This wall closes the back of a welded control cabinet, whose floor and sides are one folded sheet, 750 mm wide and 262 mm high outside, with a 3.5 mm outer radius at the floor. From the middle of the lower edge, x to the right as seen from the front, an 80 mm fan blows out at (-220, 130), with M4 screws on a 71.5 mm square. A 0.3 kg air filter hangs outside at (220, 92) and a pressure regulator inside at (80, 92), each on two M4 screws 28 mm apart on a level line; tubes and a lead pass at (158, 92), (282, 92) and (175, 137) in grommets for 14 mm holes. Fingers must not reach the fan. The yearly need is 60.

It is a flat blank that closes a box and carries three light units, so one laser cut makes it. I use 1.52 mm DC01, which welds to the cabinet's sheet and is powder coated with it. The outline is 750 x 262 mm. The two lower corners have the 3.5 mm radius of the folded floor, so the seam follows the bend.

The fan grille is cut straight into the wall, as nine slots 5 mm wide at 8 mm pitch. Their lengths, from 41 to 76 mm, fill a 76 mm circle. That leaves 3 mm bars and about 2,760 mm² open, 61% of the circle, while a finger can't enter.

The eight unit screws have 4.5 mm holes. The three ways are 14 mm, for the grommets that keep tubes and lead off the cut edge. All openings come from the same cut, so the units line up without drilling after the weld.

The part in CadQuery (millimetres):

```python
"""Rear wall."""

import math
import cadquery as cq


def pair(half, middle=0):
    return middle - half, middle + half


SHEET = 1.52
BEND_R = 2
CLEAR = {3: 3.4, 4: 4.5, 5: 5.5, 6: 6.6, 8: 9, 16: 17.5}
CAB_W = 750
CAB_H = 262
FAN_AT, FAN_SCREWS = (-220, 130), [(x, y) for x in pair(35.75) for y in pair(35.75)]  # 80 mm fan
AIR_SET_AT, REGULATOR_AT, AIR_SCREWS = (220, 92), (80, 92), [(x, 0) for x in pair(14)]  # the filter regulator hangs outside the rear wall
WALL_WAY_D = 14
AIR_WAYS = [(-62, 0), (62, 0), (45, 45)]


def shifted(points, by):
    return [tuple(a + b for a, b in zip(p, by)) for p in points]


def holes(points, d):
    return cq.Workplane("XY").pushPoints(points).circle(d / 2).extrude(SHEET)


part = (
    cq.Workplane("XY")
    .box(CAB_W, CAB_H, SHEET, centered=(True, False, False))
    .edges("|Z")
    .edges("<Y")
    .fillet(BEND_R + SHEET)
)

for row in range(-4, 5):  # fan grille
    slot = (
        cq.Workplane("XY")
        .center(FAN_AT[0], FAN_AT[1] + 8 * row)
        .slot2D(round(2 * math.sqrt(38 ** 2 - (8 * row) ** 2)), 5)
        .extrude(SHEET)
    )
    part = part.cut(slot)

for middle, screws in ((FAN_AT, FAN_SCREWS), (AIR_SET_AT, AIR_SCREWS), (REGULATOR_AT, AIR_SCREWS)):
    part = part.cut(holes(shifted(screws, middle), CLEAR[4]))
part = part.cut(holes([(AIR_SET_AT[0] - x, AIR_SET_AT[1] + y) for x, y in AIR_WAYS], WALL_WAY_D))

result = part
```
